- Upright axle of a hand-set swivel, ±90°, that must hold its place by friction for years.
- Datum: the lower end of its seat in an aluminium knuckle; z up. The seat is a 10 mm H7 hole, 14 mm long, above a 12 mm well open from below.
- Above: a friction washer 1 mm thick, then a swivelling block 27 mm high with a 10 mm bore, its top at z 42.
- On the block: a washer 1.5 mm thick whose hole is 10.2 mm with flats 8.6 mm apart; it must not turn with the block. Then three disc springs of 8.2 mm bore, 3.3 mm high together, and an M8 lock nut 9.2 mm high.
- Spring force 640 N; bending 9 N·m at the knuckle's top.
- The friction washer wears, so the stack must be able to follow by a millimetre.
- 300 a year.

The axle must stay still in the knuckle while the nut is set and the block turns. Its seat is 10.035 mm, a press fit over 14 mm, and an 11.8 mm head in the well stops it being drawn through by the springs.

Above the seat it drops to 9.95 mm, so the block runs freely. Bending there is 9,000 / 97 = 93 MPa, modest for free-cutting steel.

Two flats, 8.4 mm apart, key the washer. They run from z 40.5 to 43: 1 mm engages the washer when new, and 1.5 mm below it lets the washer follow as the friction face wears. With the washer held, the swivelling block cannot wind the nut on or off.

The springs, though, cannot follow by the millimetre asked for. From 640 N they can spread by only 0.16 mm each, 0.48 mm in all, before they press no more, so the nut must be set again well before the friction face has worn that far. Nor does their 8.2 mm bore pass the shoulder at z 43. With a 1.5 mm washer that lies only 0.5 mm below the washer's top, so after little more than half a millimetre of wear they would land on the axle and the swivel would go slack. The washer's designer is therefore asked to make it 2 mm thick: its top then starts at z 44, 1 mm above the shoulder. The block's designer is asked for a stop groove 4 mm deep instead of 3: the knuckle's stop dowel stands 3.5 mm out, so with the 1 mm friction washer the block would otherwise rest on it after 0.5 mm of wear. With both, and the nut set again from time to time, the stack follows by the whole millimetre.

From z 43 an M8 end 14 mm long takes the springs and the whole lock nut above the 2 mm washer, with about half a millimetre to spare; 13.5 mm would leave none. The piece is turned and threaded from bar, the flats are milled, and it is blackened.

The model, in CadQuery:

```python
"""Wrist axle."""

import cadquery as cq

FRICTION_T = 1
WRIST_SEAT = 14
BLOCK_H = 27
AXLE_D = 10
AXLE_PLAY = 0.05
AXLE_PRESS = 0.035
AXLE_HEAD = 11.8
AXLE_HEAD_T = 2
AXLE_FLATS = 8.4
AXLE_FLATS_L = 2.5
AXLE_THREAD = 8
AXLE_THREAD_L = 14
KEYED_IN = 1
PITCH = {2.5: 0.45, 3: 0.5, 4: 0.7, 5: 0.8, 6: 1, 8: 1.25, 16: 2}


def turned(*corners):
    """Revolves the half section (radius, z) about Z."""
    return cq.Workplane("XZ").polyline(corners).close().revolve(360, (0, 0), (0, 1))


def threaded_end(face):
    """The half section of an axle's end, beyond the face that its keyed washer lies on."""
    r, m, shoulder = (AXLE_D - AXLE_PLAY) / 2, AXLE_THREAD / 2, face + KEYED_IN
    end, lead = shoulder + AXLE_THREAD_L, 0.6 * PITCH[AXLE_THREAD]
    return [(r, shoulder - 0.2), (r - 0.2, shoulder), (m, shoulder), (m, end - lead), (m - lead, end), (0, end)]


def flats(face):
    return (
        cq.Workplane("XY", origin=(0, 0, face + KEYED_IN))
        .pushPoints([(0, s * (AXLE_FLATS + AXLE_D) / 2) for s in (-1, 1)])
        .rect(AXLE_D, AXLE_D)
        .extrude(-AXLE_FLATS_L)
    )


WRIST_AXLE = (WRIST_SEAT, WRIST_SEAT + FRICTION_T + BLOCK_H)


def axle_section(seat, face):
    head, tight = AXLE_HEAD / 2, (AXLE_D + AXLE_PRESS) / 2
    return [(0, -AXLE_HEAD_T), (head, -AXLE_HEAD_T), (head, 0), (tight, 0), (tight, seat - 0.5), ((AXLE_D - AXLE_PLAY) / 2, seat), *threaded_end(face)]


def make_axle(seat, face):
    return turned(*axle_section(seat, face)).cut(flats(face))


result = make_axle(*WRIST_AXLE)
```
